Behind a robot's base sits a cast connector box that fitters open to reach plugs and 200 V wiring, and this part closes its rear. Measured from the lower edge and the centre line of the rear face, the face is 140 mm wide and 178 high at its sides; its opening is 116 wide, open at the bottom and 166 high, with M4 threads 64 mm to each side at heights of 22, 90 and 158 mm. A 2 mm panel closes the box's underside and its edge must be covered too, nothing may stand more than 10 mm behind the face because the arm sweeps past, and the closure must be earthed; 200 a year.

A flat plate does this job, so I laser-cut it from 2 mm steel sheet, tumble it to take off the sharp edges and powder coat it. The paint is kept off round the screws, which earth the plate.

It measures 136 by 178 mm with 4 mm corners. That overlaps the opening by 10 mm at the sides and the top and stays 2 mm inside the casting's sides. The lower edge goes 2 mm below the box, level with the underside of the bottom panel, so that panel's rear edge is hidden.

Six 4.5 mm holes match the threads. With a flat sheet and low screw heads the closure stands less than 5 mm out, well clear of the arm.

The model, in build123d:

```python
"""Box hatch. x = 0 is the rear face's centre line; y is the height above the robot's sole, with the box's lower edge at y = 190."""

from build123d import *

CLEAR = {3: 3.4, 4: 4.5, 5: 5.5, 6: 6.6, 8: 9, 10: 11, 12: 13.5}
PANEL = 2
BOX_W = 140
BOX_Z = (190, 370)
BOX_WALL = 12
PANEL_W = BOX_W - 4
HATCH_Z = (BOX_Z[0] - PANEL, BOX_Z[1] - 4)
HATCH_SCREWS = [(side * (BOX_W - BOX_WALL) / 2, z) for side in (-1, 1) for z in (212, 280, 348)]
UP = (Align.CENTER, Align.CENTER, Align.MIN)
AXIS = [(0, 0)]


def corners(length, width, x=0, y=0):
    return [(x + i * length / 2, y + j * width / 2) for i, j in ((1, 1), (-1, 1), (-1, -1), (1, -1))]


def on_top(points, z):
    return [Pos(x, y, z) for x, y in points]


def outline(points, plane=Plane.XY, radius=0):
    with BuildSketch(plane) as sketch:
        Polygon(*points, align=None)
        if radius:
            fillet(sketch.vertices(), radius)
    return sketch.sketch


def boss(d, z0, z1, points=AXIS, mode=Mode.ADD):
    with Locations(*on_top(points, min(z0, z1))):
        Cylinder(d / 2, abs(z1 - z0), align=UP, mode=mode)


def bore(d, z0, z1, points=AXIS):
    boss(d, z0, z1, points, Mode.SUBTRACT)


with BuildPart() as hatch:
    extrude(outline(corners(PANEL_W, HATCH_Z[1] - HATCH_Z[0], 0, sum(HATCH_Z) / 2), radius=4), PANEL)
    bore(CLEAR[4], 0, PANEL, HATCH_SCREWS)

result = hatch.part
```
